Two angular contact bearings carry the screw of a linear actuator. They sit in the hollow neck of the rear pin adapter, and this part keeps them there. Lengths are from the front face of the front bearing, rearward positive.

- Bearings: outer rings 37 mm across. The flat of the front ring runs from 28 to 35 mm across.
- Adapter neck: outside thread M42 x 1.5 from 2 to 13 mm. The neck's end face is at 1 mm.
- The outer rings must be clamped without play. Pull on the screw loads this part with 1,700 N forward; the far larger push goes into the adapter.
- A turning collar, up to 26.1 mm across, reaches to -2.7 mm. A 66 mm gear turns in front of -4.5 mm.
- Room round it: 64 mm across. A spanner comes from the side, before the case is closed.
- Vibration, -40 to +85 °C, in a sealed and greased case.
- 20,000 a year.

A threaded ring with an inward lip does the clamping: it screws over the neck and draws the outer rings back into their seat. It is turned from steel tube, which saves boring out a solid bar. Inside the sealed case an oiled surface is enough against rust.

- **Lip:** 4 mm thick, which leaves 0.5 to the gear. Its 29 mm bore clears the turning collar by at least 1.4 all round and still covers the ring from 29 to 35 mm. That is 302 mm², so 1,700 N presses with 5.6 MPa.
- **Thread:** M42 x 1.5 from 3 to 12 mm, behind a 3 mm relief. The neck ends inside that relief, 1 mm short of the lip, so the lip meets the bearing first and the clamping is certain.
- **Outside:** 52 mm, with two flats 50 mm apart for the spanner. The wall at the flats is still 4 mm. Thread lock secures it against vibration.

CAD program (FreeCAD, mm):

```python
"""Bearing housing."""

import FreeCAD as App
import Part
from FreeCAD import Vector

RELIEF_W = 3
CUP_M, CUP_D, CUP_FLATS, CUP_FLATS_Z, CUP_BORE, CUP_LIP, CUP_END = 42, 52, 50, 3, 29, 4, 12


def turned(*points):
    """A body of revolution about Z from (diameter, z) points."""
    half = [Vector(d / 2, 0, z) for d, z in points]
    face = Part.Face(Part.makePolygon(half + half[:1]))
    return face.revolve(Vector(0, 0, 0), Vector(0, 0, 1), 360)


def groove(d, floor, z):
    return [(d, z), (floor, z), (floor, z + RELIEF_W), (d, z + RELIEF_W)]


# screwed over the rear adapter, its lip clamps the outer rings on z = 0
cup = turned((CUP_BORE, -CUP_LIP), (CUP_D - 1, -CUP_LIP), (CUP_D, 0.5 - CUP_LIP), (CUP_D, CUP_END - 0.5), (CUP_D - 1, CUP_END), (CUP_M + 0.4, CUP_END), (CUP_M, CUP_END - 0.2),
             *groove(CUP_M, CUP_M + 0.4, 0)[:0:-1], (CUP_BORE, 0))
for x in (CUP_FLATS / 2, -CUP_FLATS / 2 - CUP_D):  # for a spanner
    cup = cup.cut(Part.makeBox(CUP_D, CUP_D, CUP_END, Vector(x, -CUP_D / 2, CUP_FLATS_Z)))

result = cup.removeSplitter()
Part.show(result)
```
